- A 3.3 kg wire feeder on a welding robot is live at welding voltage, around 100 V. This part separates it from the earthed steel tray below.
- Datum: front feeder screw, X to the rear, Y across. The second screw is at (45, 0).
- Both are M8, come up from below, are live too, and are tightened to about 5 kN. They pass the tray in insulating bushes, through 13 mm holes.
- Feeder's base: X −133 to 65, Y −56 to 12.
- Tray: flat from X −205 to 73 and Y −64 to 26.
- Earthed screws stand up from the tray at (−54, −40), (−54, 14) and (23, −46), up to 11.4 mm across and 3.3 mm high.
- Metal dust settles everywhere, and hot spatter can land on it.
- 400 a year.

Dust makes the surface path matter more than the thickness. The plate is 208 × 84 mm and stands out past the feeder's base by at least 3.5 mm. With its 8 mm edge, that gives over 11 mm of surface between live and earthed metal all round the rim. At each live screw only 2 mm of the underside lies between the plate's 9 mm hole and the tray's 13 mm one, but there plate, tray and bush are clamped together, which keeps dust out.

The earthed screws need room but must stay covered. Three blind pockets, 14 mm across and 4 mm deep, are milled from below and leave 4 mm of solid material over each screw. Through holes would leave bare earthed steel right under the feeder. The only through holes are two of 9 mm for the live M8 screws.

Phenolic laminate takes the 5 kN clamp load without creeping, where a soft plastic would let the screws go slack, and it chars under spatter instead of melting. It comes as flat sheet, so outline, holes and pockets are simply milled.

CAD program (OpenSCAD, mm):

```openscad
// Feeder insulator. The front feeder screw is at x = 205, y = -2; z = 0 is the underside, which lies on the tray.

$fn = 96;

eps = 0.5;
CLEAR_8 = 9;  // clearance hole for M8

SLOPE_SPOTS = [[151, -42], [151, 12]];
FEEDER_SPOTS = [[205, -2], [250, -2]];
TRAY_CLIP_SPOT = [228, -48];
INSULATOR_T = 8;
SEAT_D = 14;
SEAT_DEPTH = 4;

module oblong(u0, u1, v0, v1, r) {
    hull()
        for (u = [u0 + r, u1 - r], v = [v0 + r, v1 - r])
            translate([u, v]) circle(r);
}

// A round hole from the underside up to the given depth.
module drill(d, depth) {
    translate([0, 0, -eps]) cylinder(d = d, h = depth + eps);
}

difference() {
    linear_extrude(INSULATOR_T) oblong(66, 274, -62, 22, 5);

    for (spot = FEEDER_SPOTS)
        translate(spot) drill(CLEAR_8, INSULATOR_T + eps);

    // blind: laminate covers the earthed screw heads
    for (spot = concat(SLOPE_SPOTS, [TRAY_CLIP_SPOT]))
        translate(spot) drill(SEAT_D, SEAT_DEPTH);
}
```
